Two half-round bars, together 22 mm across, form the spindle of a strap ratchet, and a pin through each end stops them from sliding out. The pin's axis is 42 mm from the middle of the spindle, through 3.7 mm holes. The nearest neighbour inward is a handle plate whose outer face is at 39.1 mm and whose 22.4 mm hole the spindle could otherwise slip through; the spindle ends at 47 mm. Pawls sweep past at a radius of 18.5 mm from the spindle's axis, so nothing may reach that far. Loads are only sideways knocks from the strap. The pin is fitted once by hand tool, two to a product, 200,000 a year.

With only knocks to resist, a soft headed pin whose tail is bent over is enough and needs no second piece. The shank is 3.5 mm, loose in its holes.

The head does the retaining. It stands 4 mm above the spindle, to a radius of 15 mm, so it cannot follow the spindle into the 11.2 mm radius of the plate's hole. At 4.8 mm across it covers the pin hole and still clears the plate's face by 0.5 mm.

At the other side the tail is bent by 65° at a 3 mm centreline radius, with 4.5 mm of straight beyond. It reaches a radius of about 18 mm, inside the pawls' 18.5 mm.

Cold-heading steel C10C takes the bend without cracking. The pin is headed straight in two blows, tumbled and zinc plated, then bent in place.

The part in FreeCAD (millimetres):

```python
"""Pin, with its tail bent as fitted.

The origin is on the pin's axis under the head, at the spindle's surface:
the spindle's axis crosses the pin at z = -11. The head points to +Z.
"""

import math

import FreeCAD as App
import Part
from FreeCAD import Vector

SPINDLE_D = 22
PIN_D = 3.5
PIN_HEAD_D = 4.8
PIN_HEAD_H = 4
PIN_BEND, PIN_BEND_R, PIN_TAIL = 65, 3, 4.5


def bend_point(angle):
    """Point on the bend, in XZ, after turning by angle degrees."""
    a = math.radians(angle)
    return Vector(
        PIN_BEND_R * (1 - math.cos(a)), 0, -SPINDLE_D - PIN_BEND_R * math.sin(a)
    )


tail_angle = math.radians(PIN_BEND)
bend_start = bend_point(0)
bend_end = bend_point(PIN_BEND)
tail = Vector(PIN_TAIL * math.sin(tail_angle), 0, -PIN_TAIL * math.cos(tail_angle))
line = Part.Wire([
    Part.makeLine(Vector(0, 0, 0), bend_start),
    Part.Arc(bend_start, bend_point(PIN_BEND / 2), bend_end).toShape(),
    Part.makeLine(bend_end, bend_end + tail),
])

head = Part.makeCylinder(PIN_HEAD_D / 2, PIN_HEAD_H)
top_edges = [e for e in head.Edges if e.BoundBox.ZMin > PIN_HEAD_H / 2]
head = head.makeFillet(0.5, top_edges)

profile = Part.Wire([Part.makeCircle(PIN_D / 2)])
pin = line.makePipeShell([profile], True, False).fuse(head).removeSplitter()

result = pin
Part.show(result)
```
